A curved band guards the upper half of a telescope's worm wheel. On the side toward the tube the guard is still open, and fingers, cables and dust can reach the teeth. This part closes that side.

Radii are from the wheel's axis.
- Guard band: 337 mm inside, 340 mm outside, over an arc of 188°.
- Wheel: tips at 326 mm, tooth roots at 316 mm. Its near face is 9.5 mm inside the band's edge.
- The wheel's steel carrier, 305 mm in radius, turns in the plane where this part will sit.
- The finished guard is drawn off sideways, in the direction of the middle of its arc, with the wheel in place.
- No load but handling. One is needed.

The inner edge decides this part. It has to reach below the tooth roots at 316 mm, yet stay off the carrier at 305 mm. At 310 mm it covers the roots by 6 mm and clears the carrier by 5 mm.

The arc is a little over half a circle, so its ends close in slightly. They still stand 309 mm either side of the middle line, which lets the guard pass the carrier as it comes off.

The outer edge is flush with the band at 340 mm, and the lip spans the same 188°. It is a flat arc of 3 mm S235, as thick as the band, so the two weld together evenly. Laser cutting gives the whole shape. A flange bent from the band would have to be shrunk round the curve, which is hard to do for one piece.

The part in build123d (millimetres):

```python
"""Guard lip."""

import math
from build123d import *

GUARD_R = 340
GUARD_IN = 310
GUARD_T = 3
GUARD_SPAN = 188


def sin(degrees):
    return math.sin(math.radians(degrees))


def tan(degrees):
    return math.tan(math.radians(degrees))


def outline(corners):
    """A face through corners (x, y), or (x, y, radius); a negative radius is a chamfer."""
    points, edges, ends = [Vector(*c[:2]) for c in corners], [], []
    for k, corner in enumerate(corners):
        here, size = points[k], corner[2] if len(corner) > 2 else 0
        back, on = (points[k - 1] - here).normalized(), (points[(k + 1) % len(points)] - here).normalized()
        half = back.get_angle(on) / 2
        reach = size / tan(half) if size > 0 else -size
        ends.append((here + back * reach, here + on * reach, size > 0 and here + (back + on).normalized() * (size / sin(half) - size)))
    for k, (start, end, middle) in enumerate(ends):
        if (start - ends[k - 1][1]).length > 1e-6:
            edges.append(Edge.make_line(ends[k - 1][1], start))
        if (end - start).length > 1e-6:
            edges.append(Edge.make_three_point_arc(start, middle, end) if middle else Edge.make_line(start, end))
    return Face(Wire(edges))


def turn(corners, arc=360, mode=Mode.ADD):
    """Revolves a section of corners (r, z) about Z."""
    revolve(Plane.XZ * outline(corners), Axis.Z, arc, mode=mode)


def annulus(inner, outer, t, z=0, arc=360, mode=Mode.ADD):
    turn([(inner, z), (outer, z), (outer, z + t), (inner, z + t)], arc, mode)


with BuildPart() as p:
    annulus(GUARD_IN, GUARD_R, GUARD_T, arc=GUARD_SPAN)

result = p.part
```
